Where a drone's leg socket passes through the thin belly pan to the hub's lower plate, there is an open window. This part keeps spray and rinsing water out of the hub there.

Requirements, measured from the leg's centre on the plate:
- The socket's outline is a 32 mm circle with a 12 mm round ear 22.5 mm to each side, joined by tangents.
- The pan's window follows that outline, 1.5 mm larger all round.
- Plate and pan floor are 7.5 mm apart. The pan is thermoformed, so this gap varies a little.
- The plate ends 25.7 mm outboard of the centre, square to the line of the ears.
- It is fitted before the pan and must stay in place meanwhile.
- It meets water, herbicide mist and vibration, but carries no load.
- Four per drone, 1,200 a year.

A soft seal suits this gap, because the pan's height isn't exact and a hard gasket would bend its thin floor. I cut the ring from 10 mm closed-cell foam with a steel-rule die. In the 7.5 mm gap it is squeezed by a quarter, which leaves it some spring if the pan sits low.

The inner edge follows the socket's outline exactly. The ring is 8 mm wide all round, so after the window's 1.5 mm play it still covers 6.5 mm of the pan. It reaches 16 + 8 = 24 mm outboard and so stays on the plate, which ends at 25.7 mm.

The faces are flat and parallel. The ring is bonded to the plate, and the pan then presses it from below.

The part in build123d (millimetres):

```python
"""Leg seal. Closed-cell foam between pan and lower plate, round a leg socket."""

import math
from build123d import *

CLAMP_SPAN = 45
LEG_SEAL_W = 8
LEG_SEAL_T = 10
LEG_FLANGE_D = 32
LEG_EAR_D = 12


def leg_flange(grown=0):
    """The leg socket's outline on the lower plate, its ears along X."""
    middle, ear, reach = LEG_FLANGE_D / 2 + grown, LEG_EAR_D / 2 + grown, CLAMP_SPAN / 2
    c = (middle - ear) / reach
    s = math.sqrt(1 - c * c)
    quarter = [(middle * c, middle * s), (reach + ear * c, ear * s)]
    with BuildSketch() as sketch:
        Circle(middle)
        with Locations((reach, 0), (-reach, 0)):
            Circle(ear)
        Polygon(*[(x, -y) for x, y in quarter], *quarter[::-1], *[(-x, y) for x, y in quarter], *[(-x, -y) for x, y in quarter[::-1]], align=None)
    return sketch.sketch


with BuildPart() as part:
    extrude(leg_flange(LEG_SEAL_W), LEG_SEAL_T)
    extrude(leg_flange(), LEG_SEAL_T, mode=Mode.SUBTRACT)

result = part.part
```
